- Soft contact between a steel gripper finger and a round steel blank, 50 mm across.
- Datum: the finger's flat tip, 22 mm long and 18 mm wide, to which the pad is glued.
- When the gripper is closed, the tip leans 29° to the blank's axis. The middle of the pad's seat is then 33 mm from that axis.
- The pad must lie along the blank, and centre it sideways.
- Grip force 200 N a finger; the heaviest workpiece is 10 kg.
- Cutting oil and coolant on every part.
- A wear part: the owner replaces it.
- 400 a year.

The finger leans, the blank doesn't, so the pad is a wedge. Its working face is tilted 29° to the glued face. Along the middle it is 8.4 mm high, running from about 3 mm at one end to 14 mm at the other.

A 150° vee along the blank centres it on two lines. On a 50 mm blank these lie 25 x sin 15° = 6.5 mm either side of the middle, inside the 18 mm width. With 200 N on each of two pads, 10 kg at rest only just holds at a friction of about 0.24. The arm also speeds up and brakes, so the pad needs twice that, about 0.48. Rubber on oily steel gives only about 0.3, so 10 kg is missed: 0.3 x 400 N / 2 = 60 N, or about 6 kg. For 10 kg the gripper must be changed for one that presses with 330 N a finger: 2 x 98 N / (2 x 0.3) = 327 N. The 0.3 has to be tested on oily steel before either load is carried.

NBR stands cutting oil. The shape has no undercut, so it is pressed in a two-plate mould, parted at the glued face, with 2° draft on the sides. The 20 x 18 mm base has 2 mm corners.

The part in OpenSCAD (millimetres):

```openscad
// Finger pad. A wedge that makes up for the finger's lean, with a vee that centres the blank on two lines.

$fn = 96;

JAW_SLOPE = 25;
FINGER_BEND = 72;
GRIP_AT = 22;  // at this travel of the jaws both vees lie along a blank
PAD_L = 20;
PAD_W = 18;
PAD_T = 8.4;
PAD_VEE = 150;
PAD_DRAFT = 2;
PAD_SLOPE = JAW_SLOPE + GRIP_AT + FINGER_BEND - 90;

CORNER_R = 2;
VEE_R = 3;

wide = PAD_W;
deep = PAD_W * tan(90 - PAD_VEE / 2);

// Rounded block whose sides and corners lean in by the draft
module block(height) {
    hull()
        for (x = [-1, 1], y = [-1, 1])
            translate([x * (PAD_L / 2 - CORNER_R), y * (PAD_W / 2 - CORNER_R), 0])
                cylinder(h = height, r1 = CORNER_R, r2 = CORNER_R - height * tan(PAD_DRAFT));
}

// Everything above the vee, with the vee's bottom rounded
module vee() {
    offset(r = VEE_R) offset(delta = -VEE_R)
        polygon([[0, 0], [wide, deep], [wide, 3 * PAD_T], [-wide, 3 * PAD_T], [-wide, deep]]);
}

module pad() {
    difference() {
        block(3 * PAD_T);
        translate([0, 0, PAD_T])
            rotate([0, PAD_SLOPE, 0])
                rotate([90, 0, 90])
                    linear_extrude(height = 4 * PAD_L, center = true)
                        vee();
    }
}

pad();
```
